- See-through filling of a hinged guard door on a wet grinding machine. Two doors per machine, so 20 a year; they open to opposite sides.
- Datum: centre of the door.
- The frame is 20 mm aluminium profile, 418 × 570 mm inside. Each bar has a slot toward the pane, 5.4 mm wide and 6 mm deep. A solid 20 mm cube fills each corner of the frame.
- A recessed pull sits 162 mm from the centre toward the door's free edge and 5 mm below it. Its body is 37 × 97 mm, with M4 screws 25 mm to either side.
- Opening the door takes 30 N at the pull.
- Coolant spray inside; a loose steel rod may hit it. Fitted at 20 °C, used from 10 to 35 °C.

Polycarbonate is clear and, while sound, doesn't shatter when a rod strikes it. Water-mixed coolant with rust inhibitor slowly makes it brittle, often before this can be seen. So the pane is replaced at the interval that the sheet's maker gives for use with the coolant, and at once if it crazes, clouds or cracks. A 5 mm sheet enters the 5.4 mm slots with little rattle and needs no screws along its edges.

The outline is 429 × 581 mm, so each edge stands 5.5 mm deep in its slot with 0.5 mm left at the bottom. Over 15 °C the long side grows 581 × 0.065 × 15 / 1000 = 0.6 mm, or 0.3 mm at each end, and doesn't jam.

The corner cubes have no slots, so the four corners are notched to stay at least 2.5 mm clear of them. The notches have a 4 mm radius, which the router leaves anyway and which keeps cracks from starting there.

The pull's opening is 38 × 98 mm, with two 4.5 mm holes. Turned face about, the pane fits the other door.

The part in CadQuery (millimetres):

```python
"""Door pane. Stands 5.5 deep in the 6 mm slots of its frame, with the corners notched for the cubes."""

import cadquery as cq

CLEAR = {3: 3.4, 4: 4.5, 5: 5.5, 6: 6.6, 8: 9, 10: 11}
PANE_T = 5
BAR = 20
GATE_W, GATE_H, GATE_X, GATE_Z = 458, 610, 230, 1018
PULL_AT = (68, 1013)
PULL_CUT = (38, 98)
PULL_SCREW = 25

x, y, deep = GATE_W / 2 - BAR, GATE_H / 2 - BAR, 5.5
u, v = PULL_AT[0] - GATE_X, PULL_AT[1] - GATE_Z

notches = (
    cq.Workplane("XY")
    .rarray(2 * x + 17, 2 * y + 17, 2, 2)
    .rect(23, 23)
    .extrude(PANE_T / 2, both=True)
    .edges("|Z")
    .fillet(4)
)

pull = cq.Workplane("XY").box(*PULL_CUT, PANE_T).edges("|Z").fillet(4).translate((u, v, 0))

sheet = (
    cq.Workplane("XY")
    .box(2 * (x + deep), 2 * (y + deep), PANE_T)
    .cut(notches)
    .cut(pull)
    .faces(">Z")
    .workplane(origin=(u, v, 0))
    .pushPoints([(-PULL_SCREW, 0), (PULL_SCREW, 0)])
    .hole(CLEAR[4])
)

result = sheet
```
